We need the skin of the right front bumper for a small indoor collecting robot, 50 a year. It covers the body's right front corner, faces 42 degrees off the nose, and is what people see first.

Heights are from the floor. The body's skin lies behind it; you get that surface. Inside, a carrier holds the panel. This has an upright spine 24 mm wide, from 52 to 200 mm up and 30 mm towards the nose from the facing line through the robot's axis, and two level bows 16 mm high, centred at 52 and 140 mm. It must hide two 25 mm holes in the body on the spine's line, at 140 and 188 mm.

The whole bumper swings in 1.5 degrees about a level pin at 205 mm. Stay 10 mm off the floor, below 285 mm, and on your own side of the robot's centre plane even when swung in. A wall may hit it with 35 N at 70 mm up. Tooling money is short.

The panel should look like part of the body and still move, so I use the body's own corner, shifted 12 mm forward and 6.5 mm sideways. That leaves 10 mm behind the panel at the nose and 4.5 mm where it faces squarely sideways. At its foot it swings in 192 x tan 1.5° = 5 mm, of which only 3.4 mm is sideways, so it stays clear.

At 50 a year a mould for such a skin cannot pay. I vacuum form 3 mm ABS sheet, which the draw thins to about 2 mm, and rout the outline, a shield about 259 mm tall and 175 mm across with a level foot 13 mm up. An open, gently curved shell comes off a simple tool.

It has no flanges, ribs or holes. The double curve stiffens the sheet, and the bonded spine and bows carry the 35 N. The smooth inner face lets them bond along their whole length. White paint finishes the outside; the bond face stays bare.

The model, in CadQuery:

```python
"""Panel right. From the robot's axis at floor level, x runs towards the nose, y up and z outward, the way the panel faces."""

import math
import cadquery as cq

FLOOR_GAP = 13
BODY_TOP = 335
BODY_FAN = 22  # the sections fan forward from level to this angle
BODY_BACK = (-83, -135, -129, -175, -116, -66)
BODY_FRONT = (151, 154, 159, 146, 121, 99)
BODY_HALF = (121, 123, 134, 119, 98, 79)
BODY_FULL_BACK, BODY_FULL_FRONT = (3.7, 3.1, 3.5, 2.1), (3.2, 5.1, 2.9, 1.9)  # 2 is an ellipse, 5 nearly square
DRAFT = 1.5  # each half leans in from the seam
PANEL_WALL = 2
PANEL_SHIFT = (12, 6.5)  # a panel is the body's corner moved out by so much
PANEL_TURN = 42  # it faces this far off the nose
PANEL_EDGE = ((-94, 13), (-105, 71), (-104, 145), (-90, 212), (-66, 256), (-23, 272), (23, 257), (61, 215), (70, 147), (58, 76), (22, 13))  # the left panel's outline, seen square on (across, height)
PANEL = cq.Plane(
    origin=(0, 0, 0),
    xDir=(-math.sin(math.radians(PANEL_TURN)), math.cos(math.radians(PANEL_TURN)), 0),
    normal=(math.cos(math.radians(PANEL_TURN)), math.sin(math.radians(PANEL_TURN)), 0),
)


def blend(controls, u):
    n = len(controls) - 1
    return sum(math.comb(n, i) * u**i * (1 - u) ** (n - i) * value for i, value in enumerate(controls))


def oval(back, front, half, full_back, full_front, turn, lean=0.0):
    """The point of a rounded oblong that lies at that turn (radians) from its nose."""
    c, s = math.cos(turn), math.sin(turn)
    n = (full_back + full_front) / 2 + (full_front - full_back) / 2 * c
    r = (abs(c) ** n + abs(s) ** n) ** (-1 / n)
    return (back + front) / 2 + ((front - back) / 2 - lean * half * r * s) * r * c, half * r * s


def fan(u):
    return math.radians(BODY_FAN) * u * abs(u)


def body_at(u, turn):
    sizes = (blend(c, u) for c in (BODY_BACK, BODY_FRONT, BODY_HALF, BODY_FULL_BACK, BODY_FULL_FRONT))
    x, y = oval(*sizes, turn, math.tan(math.radians(DRAFT)))
    return cq.Vector(x * math.cos(fan(u)), y, FLOOR_GAP + (BODY_TOP - FLOOR_GAP) * u - x * math.sin(fan(u)))


def outward(surface, u, turn, step=1e-4):
    return (surface(u, turn + step) - surface(u, turn - step)).cross(surface(u + step, turn) - surface(u - step, turn)).normalized()


def body_point(u, turn, inset=0.0):
    """The point that lies inset under the body's skin, in the plane of section u."""
    normal, axis = outward(body_at, u, turn), cq.Vector(math.sin(fan(u)), 0, math.cos(fan(u)))
    level = normal - axis * normal.dot(axis)
    return body_at(u, turn) - level * (inset / level.dot(level))


def spline(points):
    return cq.Edge.makeSpline(points, parameters=list(range(len(points))))


def closed_by_line(curve):
    return cq.Wire.assembleEdges([curve, cq.Edge.makeLine(curve.endPoint(), curve.startPoint())])


def steps(first, last, count):
    return [first + (last - first) * k / count for k in range(count + 1)]


def corner(inset, spare=0):
    """The body's left front corner, moved out to where the panel stands, in the panel's own frame."""
    turns = steps(math.radians(-16 - spare), math.radians(100 + spare), 16)
    ribs = [[body_point(u, turn, inset) + cq.Vector(*PANEL_SHIFT) for turn in turns] for u in steps(-0.06 - spare / 200, 0.98 + spare / 200, 14)]
    loft = cq.Solid.makeLoft([closed_by_line(spline([PANEL.toLocalCoords(p) for p in rib])) for rib in ribs])
    return cq.Workplane(obj=loft)


def make_panel_left():
    outline = cq.Workplane("XY").spline(PANEL_EDGE).close().extrude(200)
    return corner(0).cut(corner(PANEL_WALL, 6)).intersect(outline)


result = make_panel_left().mirror("YZ")
```
